A lift motor on a drone's boom needs a seat between its flat base and two posts below. Take the motor's axis as the centre and the boom's direction as 0°. The base has four M6 threads facing down, on an 80 mm circle at 60, 120, 240 and 300°. The posts are 12 mm thick and stand 34 mm ahead of and behind the axis; each has two M6 threads facing up, 20 mm either side of the centre line. Motor leads come up the middle and need a 30 mm passage. The opening in the boom's shell is 131 mm across. The rotor pulls with 800 N, turns with 40 N·m and tilts with 76 N·m. It sits in rain and rotor wash; 240 a year.

Both screw patterns must share one flat plate, with the motor's base lying on top of the post screws. So those four are countersunk, in 6 mm plate: the sink is 3.5 mm deep and leaves 2.5 mm below it. The motor's own screws come up from underneath, and their 10 mm heads clear the posts by 3 mm.

A 100 mm disc leaves 3.8 mm of metal outside the countersinks and about 10 mm between neighbouring holes. It drops easily through the shell's opening. The centre hole is 36 mm, for the leads.

The post screws see most when the rotor tilts sideways, across their 40 mm spacing: 76 N·m gives 950 N each, and thrust adds 200 N. That is a light load for M6. The blank is laser-cut from 6061, countersunk and anodised against the wet.

The part in build123d (millimetres):

```python
"""Motor plate."""

import math
from build123d import *

CLEAR = {3: 3.4, 4: 4.5, 5: 5.5, 6: 6.6}  # clearance holes
CLAMP_HOLE_Y = 20
POST_X = 34
PLATE_D = 100
PLATE_T = 6
PLATE_BORE = 36
SINK_D = 13.6
LIFT_MOTOR = (126, 70, 36, (25, 47, 12), 6, 80, 40, 12)
BASE_ANGLES = (60, 120, 240, 300)
CENTRED_DOWN = (Align.CENTER, Align.CENTER, Align.MAX)
SIDES = (-1, 1)


def sin(degrees):
    return math.sin(math.radians(degrees))


def cos(degrees):
    return math.cos(math.radians(degrees))


def circle_of(diameter, angles):
    return [(diameter / 2 * cos(a), diameter / 2 * sin(a)) for a in angles]


def corners_of(length, width):
    return [(i * length / 2, j * width / 2) for i in SIDES for j in SIDES]


with BuildPart() as plate:
    Cylinder(PLATE_D / 2, PLATE_T, align=CENTRED_DOWN)
    Hole(PLATE_BORE / 2)
    with Locations(*circle_of(LIFT_MOTOR[5], BASE_ANGLES)):
        Hole(CLEAR[6] / 2)
    with Locations(*corners_of(2 * POST_X, 2 * CLAMP_HOLE_Y)):
        CounterSinkHole(CLEAR[6] / 2, SINK_D / 2, counter_sink_angle=90)

result = plate.part
```
